Air tongs close through a toggle: a sliding crosshead pushes two links, and each link pushes the tail of a gripping lever. Design the link.
- Its two pins are hardened steel, 5.03 mm in diameter, pressed into the crosshead and the lever. Their centres are 19.1 mm apart.
- Both slots it works in are 6.2 mm wide. In the crosshead, the slot's floor is 6 mm from the pin's centre.
- It pushes with about 0.9 kN in a normal grip, and up to 2.3 kN if the jaws stop just short of dead centre.
- It turns a little on both pins at every grip, ten or more times a minute.
- The tongs hold blanks at 1,100 °C, so it runs hot, and no oil line reaches it.
- 120 a year.

With hard pins, heat and no oil line, the link itself has to be the bearing. I make it from phosphor bronze, which runs on hardened steel with little lubrication, so no bushes have to fit into an eye this small.

It is 6 mm thick, 0.1 mm clear on each side in its slots. Its ends are round, 10 mm wide, which keeps 1 mm to the crosshead's floor as it turns. The holes are reamed to 5.1 mm, 0.07 mm over the pins: free when hot, with little lost motion near dead centre. Both mouths of each hole have a lead-in, so the pins can be pressed through from either side.

Between the lead-ins 5 mm of the hole bears, so at 0.9 kN the pin presses with 900 / (5 × 5) = 36 MPa, and at 2.3 kN with 92 MPa. The middle section sees 38 MPa at most. The outline is milled and the holes reamed in the same setting, which keeps the 19.1 mm true.

The model, in OpenSCAD:

```openscad
// Link.

$fn = 96;

LEAD_IN = 0.5;
LINK_L = 19.1;
LINK_W = 10;
LINK_T = 6;
LINK_BORE = 5.1;
EPS = 0.01;

// An H7 through hole for a pin or bush, centred on z = 0, with a lead-in at each end.
module reamed(d, depth) {
    r = d / 2;
    mouth = r + LEAD_IN + EPS;
    end = depth / 2 + EPS;
    straight = depth / 2 - LEAD_IN;

    rotate_extrude()
        polygon([
            [0, -end],
            [mouth, -end],
            [r, -straight],
            [r, straight],
            [mouth, end],
            [0, end]
        ]);
}

module link() {
    difference() {
        hull()
            for (x = [0, LINK_L])
                translate([x, 0, 0])
                    cylinder(d = LINK_W, h = LINK_T, center = true);

        for (x = [0, LINK_L])
            translate([x, 0, 0])
                reamed(LINK_BORE, LINK_T);
    }
}

link();
```
